Design the piece that joins a robot's wheel to its gearmotor. The shaft is 4 mm in diameter and ends 12.5 mm from the gearbox face; its last 8 mm has a flat that leaves 3.5 mm. A fixed boss stands 2.5 mm out from the face, and a fixed bracket and bar reach 2 mm out. The heads of the two motor screws, 5.6 mm in diameter and centred 8.5 mm to either side of the shaft's axis, reach 4.4 mm out. The wheel is 26 mm wide, with a 12 mm hexagonal socket 5 mm deep. The socket's floor is 2 mm thick, lies 16.5 mm outboard of the tyre's inner face, and has a hole for an M4 x 8 screw. The tyre must clear the bracket by at least 2 mm. Peak torque is 0.27 N m in either direction; design for twice that. The wheel must come off with a screwdriver. Use is indoors, and 600 are needed a year.

The wheel wants a 12 mm hexagon, so I begin with 12 mm hexagon bar in C360 brass. Its flats need no milling, and it turns and taps cleanly.

Length comes from the tyre. The hub starts 3 mm from the gearbox face, 0.5 mm clear of the boss. At 18 mm long it puts the tyre's inner face 4.5 mm out, 2.5 mm clear of the bracket.

The hexagon is kept for 7 mm, of which 5 mm drives the wheel. The rest is turned to 10.5 mm, so that it runs between the motor screws' heads with 0.45 mm to spare on each side; the hexagon's corners would strike them. A 1.1 mm chamfer on its corners leads the hexagon into its socket.

From the inner end, a 4 H7 bore 10.5 mm deep takes the shaft with 1 mm to spare. From the outer end an M4 thread meets it, and the wheel screw enters 6 mm.

An M3 set screw stands 5 mm from the inner end, near the middle of the shaft's flat. It bears on the flat, so torque does not rely on friction alone. Its hold at twice the peak, 0.54 N m, is to be tested. The wall there gives it 3.25 mm of thread.

The part in OpenSCAD (millimetres):

```openscad
// Hub. z = 0 is its inner end, 3 mm from the gearbox face, and z points outboard. Bored 4 H7 from z = 0, tapped M4 from the hexagon's end; the set screw stands along +y.

$fn = 96;

M3 = 3;
LEAD_IN = 0.3;
SHAFT_D = 4;
HUB_AF = 12;
HUB_L = 18;
HUB_HEX_L = 7;
HUB_D = 10.5;
SET_SCREW_Z = 5;
HUB_CORNER_R = HUB_AF / 2 / cos(30);
HUB_HEX_CHAMFER = 1.2;
eps = 0.01;

module half() {
    polygon([
        [SHAFT_D / 2 + LEAD_IN, 0],
        [HUB_D / 2 - LEAD_IN, 0],
        [HUB_D / 2, LEAD_IN],
        [HUB_D / 2, HUB_L - HUB_HEX_L],
        [HUB_CORNER_R + 0.1, HUB_L - HUB_HEX_L],
        [HUB_CORNER_R + 0.1, HUB_L - HUB_HEX_CHAMFER],
        [HUB_CORNER_R + 0.1 - HUB_HEX_CHAMFER, HUB_L],
        [SHAFT_D / 2 + LEAD_IN, HUB_L],
        [SHAFT_D / 2, HUB_L - LEAD_IN],
        [SHAFT_D / 2, LEAD_IN]
    ]);
}

module hub() {
    difference() {
        intersection() {
            rotate_extrude() half();
            translate([0, 0, -eps])
                cylinder(r = HUB_CORNER_R, h = HUB_L + 2 * eps, $fn = 6);
        }
        translate([0, 0, SET_SCREW_Z])
            rotate([-90, 0, 0])
                cylinder(d = M3, h = HUB_D);
    }
}

hub();
```
